Design the bracket that carries a drone's tilting motor. It straddles the boom's end and swings from 15° aft to 90° forward.

Datum: the tilt axis, on the boom's centre plane. The boom's end is 31.4 mm wide and rounded to 16.5 mm about the axis. On one side the servo's horn ends 16.75 from the centre plane. It is 15 mm in diameter, with four M2 threads in a 7.5 mm square and a 4 mm centring boss 0.7 high. On the other side an M5 pivot screw with a 4 mm point runs in a bearing.

The motor stands upright above, on four M3 threads 4.5 deep on a 19 mm circle; its shaft clip needs 8 mm. Two cowl halves fasten to the outsides with two M2 screws each, 14 above the axis, 5 ahead and behind.

Thrust is 28 N and torque 0.6 N·m. The motor runs hot. Quantity: 600 a year, two per aircraft.

A hot motor and an M5 thread in a thin wall both speak for metal. The cradle is milled from a block of 6061-T6 aluminium and anodised: a U with a seat on top and a cheek on each side.

The cheeks are 3.5 mm thick and 33.5 mm apart, so one lies on the horn and both clear the boom by about 1 mm. The horn cheek has a 4 mm hole for the boss and four sunk screw holes with 2 mm left under the heads. The other cheek is tapped M5.

The seat's underside is 21 mm above the axis. The boom's end reaches 16.5 mm, and the 4.5 mm between leaves room for the motor's screw heads. The seat is 3 mm thick, so M3 × 6 screws enter the motor by 3 mm. Thrust bends it with 14 N × 10 mm; across the clip's hole that is about 8 MPa.

Inner corners have a 1.5 mm radius for the cutter. The cheeks end in a 10 mm radius round the axis.

The part in FreeCAD (millimetres):

```python
"""Cradle. Carries the motor; one cheek is screwed to the servo's horn, the other holds the pivot."""

import math
import FreeCAD as App
import Part
from FreeCAD import Vector

CHEEK_IN, CHEEK_OUT, CHEEK_R, SEAT_Z, MOTOR_Z, CHEEK_FILLET = 16.75, 20.25, 10, 21, 24, 1.5
HORN_HOLES = [(y, z) for y in (-3.75, 3.75) for z in (-3.75, 3.75)]
HORN_SINK = 1.5
HORN_BOSS = 4
PIVOT_THREAD = 5
CLIP_HOLE = 8  # room for the clip on the motor's shaft
COWL_SCREWS = [(-5, 14), (5, 14)]
MOTOR_HOLES = [(19 / 2 * math.cos(math.radians(a)), 19 / 2 * math.sin(math.radians(a))) for a in (45, 135, 225, 315)]  # M3 on a 19 circle
M2_HOLE = 2.2
M2_HEAD = 4.2
M3_HOLE = 3.2


def rod_x(x, y, z, d):
    return Part.makeCylinder(d / 2, x[1] - x[0], Vector(x[0], y, z), Vector(1, 0, 0))


def rod_z(x, y, z, d):
    return Part.makeCylinder(d / 2, z[1] - z[0], Vector(x, y, z[0]))


arc = Part.Arc(Vector(-CHEEK_OUT, -CHEEK_R, 0), Vector(-CHEEK_OUT, 0, -CHEEK_R), Vector(-CHEEK_OUT, CHEEK_R, 0)).toShape()
sides = Part.makePolygon([Vector(-CHEEK_OUT, y, z) for y, z in ((CHEEK_R, 0), (CHEEK_R, MOTOR_Z), (-CHEEK_R, MOTOR_Z), (-CHEEK_R, 0))])
cradle = Part.Face(Part.Wire([arc] + sides.Edges)).extrude(Vector(2 * CHEEK_OUT, 0, 0))

gap = Part.makeBox(2 * CHEEK_IN, 2 * CHEEK_R, 50, Vector(-CHEEK_IN, -CHEEK_R, SEAT_Z - 50))
corners = [e for e in gap.Edges if e.CenterOfMass.z > SEAT_Z - 0.01 and abs(e.CenterOfMass.x) > CHEEK_IN - 0.01]
cradle = cradle.cut(gap.makeFillet(CHEEK_FILLET, corners))

cradle = cradle.cut([rod_z(x, y, (SEAT_Z, MOTOR_Z), M3_HOLE) for x, y in MOTOR_HOLES])
cradle = cradle.cut(rod_z(0, 0, (SEAT_Z, MOTOR_Z), CLIP_HOLE))
cradle = cradle.cut([rod_x((-CHEEK_OUT, 0), 0, 0, PIVOT_THREAD), rod_x((0, CHEEK_OUT), 0, 0, HORN_BOSS)])  # M5, and the horn's boss
cradle = cradle.cut([rod_x((0, CHEEK_OUT), y, z, M2_HOLE) for y, z in HORN_HOLES])
cradle = cradle.cut([rod_x((CHEEK_OUT - HORN_SINK, CHEEK_OUT), y, z, M2_HEAD) for y, z in HORN_HOLES])
cradle = cradle.cut([rod_x((-CHEEK_OUT, CHEEK_OUT), y, z, 2) for y, z in COWL_SCREWS])  # M2

result = cradle
Part.show(result)
```
